This is the body of a soft finger's mounting block: it hangs under a plate, holds the finger and feeds it air. Heights go down from the plate; distances go outward from the line of the two clamp screws.
- Plate: two M4 screws 10 mm apart, reaching 8 mm in.
- Air nipple: M6 × 0.75, pointing down, 8.5 mm outward, its flange seated at 20.5 mm on an O-ring of 6 × 1.5.
- Finger: its heel has a flat front 1 mm inward that needs backing down to 33 mm.
- A cover slides on from outside. Its pocket is 18 mm wide, ends 18 mm outward and has 4.5 mm corner radii. Two M2.5 screws hold it from the goods side, 20 mm apart at 30.6 mm; their heads mustn't stand out.
- Air: M5 fitting, from either side or the back, −80 to +120 kPa.
- The finger pushes with 5.5 N at 77 mm.
- Blocks should also mount by the goods-side face, or join side by side.
- 1,600 a year.

At 1,600 a year milling from 6061 bar avoids a casting die, and the air passages have to be drilled anyway.

The shape is an upright plate with a head on its outer side. The plate, 4 mm thick and 25 wide, runs the full 33 mm and backs the heel. The head is 17.8 mm wide, to slip into the cover, and its 4 mm chamfers clear the pocket's round corners.

One drilling goes right across the head and is tapped M5 at both ends; a third port enters from the back. They meet at the top of the nipple's thread, so any one can feed the finger and the others are plugged. That thread crosses the drilling and is tapped last. A groove 1.15 mm deep round its mouth squeezes the O-ring by 23%.

Notches in the lower corners, 2.5 mm deep, take the cover screws' heads flush. A second pair of M4 holes is in the goods-side face, and a keyhole and pin holes join blocks side by side.

The part in CadQuery (millimetres):

```python
"""Finger base. z goes up from its lower end, so the plate is at z = 33; x goes outward, with the clamp screws at x = 3."""

import math
import cadquery as cq

PITCH = {2.5: 0.45, 3: 0.5, 4: 0.7, 5: 0.8, 6: 1.0}  # ISO metric coarse
LEAD_IN = 0.5  # chamfer on the lower edge that leads the heel in
EDGE = 0.4  # chamfer on milled outlines
GLAND_DEPTH = 1.15
GLAND_W = 2
PORT = 5
PORT_TAP = 6.2
FINGER_DEPTH = 21
HEEL_X = 2
HEEL_W = 18
HEEL_H = 6
LIP_H = 4.5
NIPPLE_X, HEEL_TOP = (HEEL_X + FINGER_DEPTH) / 2, LIP_H + HEEL_H
BLOCK_W, BLOCK_H, BASE_T = 25, 33, 4
INNER_X = HEEL_X - BASE_T
COVER_H = 28
COVER_PLAY = 0.2
HEAD_W, HEAD_CHAMFER = HEEL_W - COVER_PLAY, 4  # the base's ported head inside the cover; the chamfers clear the pocket's corners
HEEL_ROOM = 2  # round the nipple's flange, for the rubber that the nipple displaces
HEAD_BACK, HEAD_Z = FINGER_DEPTH - COVER_PLAY, HEEL_TOP + HEEL_ROOM
FOOT_X, FOOT_CHAMFER = 12.5, 1.5
PORT_Z = 22
REAR_DRILL = 8
MOUNT, MOUNT_PITCH, MOUNT_X = 4, 10, 3
MOUNT_TAP, MOUNT_DRILL = 9.2, 11
FACE_MOUNT_Z, FACE_TAP, FACE_DRILL = 17, 6, 7.5  # the second pair, on the inner face
GANG_D, GANG_SLOT, GANG_X, GANG_Z = 3.3, 2, 8.5, 30  # keyhole and pin holes for joining blocks side by side
GANG_PIN_D, GANG_PIN_DEPTH, GANG_PIN_X, GANG_PIN_LEVELS = 2, 4, 0, (13, GANG_Z)
COVER_SCREW_Y = 10
COVER_SCREW_Z = 2.4
COVER_SCREW_HOLE = 2.9
NOTCH_R = 2.6
NOTCH_DEPTH = 2.5
NIPPLE_THREAD = 6
NIPPLE_PITCH = 0.75
NIPPLE_TAP = 9.3
NIPPLE_GLAND, NIPPLE_DRILL = NIPPLE_THREAD + 2 * GLAND_W, 11
SIDES = (1, -1)


def turned(at, profile):
    """A profile of (radius, height) points revolved about the normal, at each point of a workplane."""
    tool = cq.Workplane("XZ").polyline(profile).close().revolve(360, (0, 0), (0, 1)).val()
    return at.eachpoint(lambda loc: tool.moved(loc), True)


def drill(at, d, depth):
    """A drilled hole with its 118 degree point, at each point of a workplane."""
    point = d / 2 / math.tan(math.radians(59))
    return turned(at, [(0, 0), (d / 2, 0), (d / 2, -depth), (0, -depth - point)])


def tap(at, d, depth, drilled, pitch=None):
    """A tapped hole at each point of a workplane."""
    core = (d - (pitch or PITCH[d])) / 2
    point = core / math.tan(math.radians(59))
    return turned(at, [(0, 0), (d / 2, 0), (d / 2, -depth), (core, -depth), (core, -drilled), (0, -drilled - point)])


HEAD_SECTION = [(HEEL_X, -HEAD_W / 2), (HEAD_BACK - HEAD_CHAMFER, -HEAD_W / 2), (HEAD_BACK, HEAD_CHAMFER - HEAD_W / 2),
                (HEAD_BACK, HEAD_W / 2 - HEAD_CHAMFER), (HEAD_BACK - HEAD_CHAMFER, HEAD_W / 2), (HEEL_X, HEAD_W / 2)]

# Plate that backs the heel, ported head, and the foot that meets the cross plate
base = (
    cq.Workplane("XY", origin=(INNER_X, 0, 0))
    .box(BASE_T, BLOCK_W, BLOCK_H, centered=(False, True, False))
    .faces("<X").edges().chamfer(EDGE)
    .edges(">X and <Z").chamfer(LEAD_IN)  # leads the heel in
)
head = cq.Workplane("XY", origin=(0, 0, HEAD_Z)).polyline(HEAD_SECTION).close().extrude(COVER_H - HEAD_Z)
foot = (
    cq.Workplane("XY", origin=(HEEL_X, 0, COVER_H))
    .box(FOOT_X - HEEL_X, HEAD_W, BLOCK_H - COVER_H, centered=(False, True, False))
    .edges(">X and >Z").chamfer(FOOT_CHAMFER)
)
base = base.union(head).union(foot)

# Corner notches and holes for the cover screws
for s in SIDES:
    y, z = COVER_SCREW_Y - NOTCH_R, COVER_SCREW_Z + NOTCH_R
    notch = (
        cq.Workplane("YZ", origin=(INNER_X, 0, 0))
        .moveTo(s * y, -1)
        .lineTo(s * y, z - NOTCH_R)
        .tangentArcPoint((s * (y + NOTCH_R), z), relative=False)
        .lineTo(s * BLOCK_W, z)
        .lineTo(s * BLOCK_W, -1)
        .close()
        .extrude(NOTCH_DEPTH)
    )
    base = base.cut(notch)
base = base.cut(
    cq.Workplane("YZ", origin=(INNER_X, 0, 0))
    .pushPoints([(s * COVER_SCREW_Y, COVER_SCREW_Z) for s in SIDES])
    .circle(COVER_SCREW_HOLE / 2)
    .extrude(BASE_T)
)

# Mounting holes in the foot and in the inner face
foot_mounts = cq.Workplane("XY", origin=(0, 0, BLOCK_H)).pushPoints([(MOUNT_X, s * MOUNT_PITCH / 2) for s in SIDES])
base = base.cut(tap(foot_mounts, MOUNT, MOUNT_TAP, MOUNT_DRILL))
base = base.faces(">Z").edges("%CIRCLE").chamfer(EDGE)
face_mounts = cq.Workplane("ZY", origin=(INNER_X, 0, 0)).pushPoints([(FACE_MOUNT_Z, s * MOUNT_PITCH / 2) for s in SIDES])
base = base.cut(tap(face_mounts, MOUNT, FACE_TAP, FACE_DRILL))

base = base.cut(cq.Workplane("XZ", origin=(GANG_X, 0, GANG_Z)).circle(GANG_D / 2).extrude(HEAD_W / 2, both=True))
base = base.cut(
    cq.Workplane("XY", origin=(GANG_X, 0, GANG_Z))
    .box(GANG_SLOT, HEAD_W, BLOCK_H - GANG_Z, centered=(True, True, False))
)
for s in SIDES:
    side = cq.Plane(origin=(GANG_PIN_X, s * BLOCK_W / 2, 0), xDir=(-s, 0, 0), normal=(0, s, 0))
    pins = cq.Workplane(side).pushPoints([(0, z) for z in GANG_PIN_LEVELS])
    base = base.cut(drill(pins, GANG_PIN_D, GANG_PIN_DEPTH))

# Air passage: three inlets meet above the nipple's port
base = base.cut(
    cq.Workplane("XZ", origin=(NIPPLE_X, 0, PORT_Z))
    .circle((PORT - PITCH[PORT]) / 2)
    .extrude(HEAD_W / 2, both=True)
)
for s in SIDES:
    base = base.cut(
        cq.Workplane("XZ", origin=(NIPPLE_X, s * HEAD_W / 2, PORT_Z)).circle(PORT / 2).extrude(s * PORT_TAP)
    )
base = base.cut(tap(cq.Workplane("YZ", origin=(HEAD_BACK, 0, PORT_Z)), PORT, PORT_TAP, REAR_DRILL))
nipple = cq.Workplane("YX", origin=(NIPPLE_X, 0, HEAD_Z))
base = base.cut(tap(nipple, NIPPLE_THREAD, NIPPLE_TAP, NIPPLE_DRILL, NIPPLE_PITCH))
base = base.cut(cq.Workplane("XY", origin=(NIPPLE_X, 0, HEAD_Z)).circle(NIPPLE_GLAND / 2).extrude(GLAND_DEPTH))

result = base
```
